When a drone's battery is dropped in, its plug comes down over a socket that sits in spray mist. Water must reach neither the contacts nor bridge them; the pack has up to 60.9 V. Design the seal between the two, one per aircraft, 300 a year.

Datum: the socket's centre, x along the aircraft and y across. Two blade contacts, 24 mm long in x and 3 mm thick, stand at y = ±22. Four data pins of 1.5 mm diameter stand at y = ±2.5 and ±7.5. Screw heads 7.6 mm across lie at x = ±15, y = ±50. The battery's flat underside covers x = -28 to +20 and y = ±52, and comes to rest 4.5 mm above the socket's face. Only the battery's own weight, 100 N, presses it down. The seal stays on the socket through thousands of battery changes.

With only 100 N to close it, the seal has to be soft foam. Its cells must be closed: open ones would soak up water and join plus and minus through the webs. It is 6 mm thick, and the 4.5 mm gap squeezes it by a quarter. Its face is about 1,790 mm², so the foam may ask 56 kPa at most at that squeeze.

One rim round all the contacts would keep rain out, but a wet film inside could still join plus and minus. So each blade has a window of its own, 28 x 8 mm, and the data pins share one of 10 x 21 mm. Between them stand webs 7.5 mm wide. The windows clear the blades by 2 mm or more, so that the foam, which bulges when squeezed, stays off them and out of the plug's slots.

The outline is 38 x 65 mm with 6 mm corners. It stays under the battery's face and well clear of the screw heads. It is cut from sheet on a steel-rule die and bonded to the socket.

CAD program (OpenSCAD, mm):

```openscad
// Plug seal.

$fn = 96;

power_terminal_y = 22;  // the plus and minus terminals stand at the same y as the blades
plug_seal = [38, 65];
plug_seal_t = 6;  // foam round the contacts, which the battery's weight squeezes by a quarter
blade_window = [28, 8];
pin_window = [10, 21];
seal_r = 6;
window_r = 2;
eps = 0.01;

module rounded_rectangle(size, r) {
    offset(r) square([size.x - 2 * r, size.y - 2 * r], center = true);
}

// Each blade has a window of its own, and so have the data pins.
module plug_seal_face() {
    difference() {
        rounded_rectangle(plug_seal, seal_r);
        for (y = [-power_terminal_y, power_terminal_y])
            translate([0, y]) rounded_rectangle(blade_window, window_r);
        rounded_rectangle(pin_window, window_r);
    }
}

linear_extrude(plug_seal_t) plug_seal_face();
```
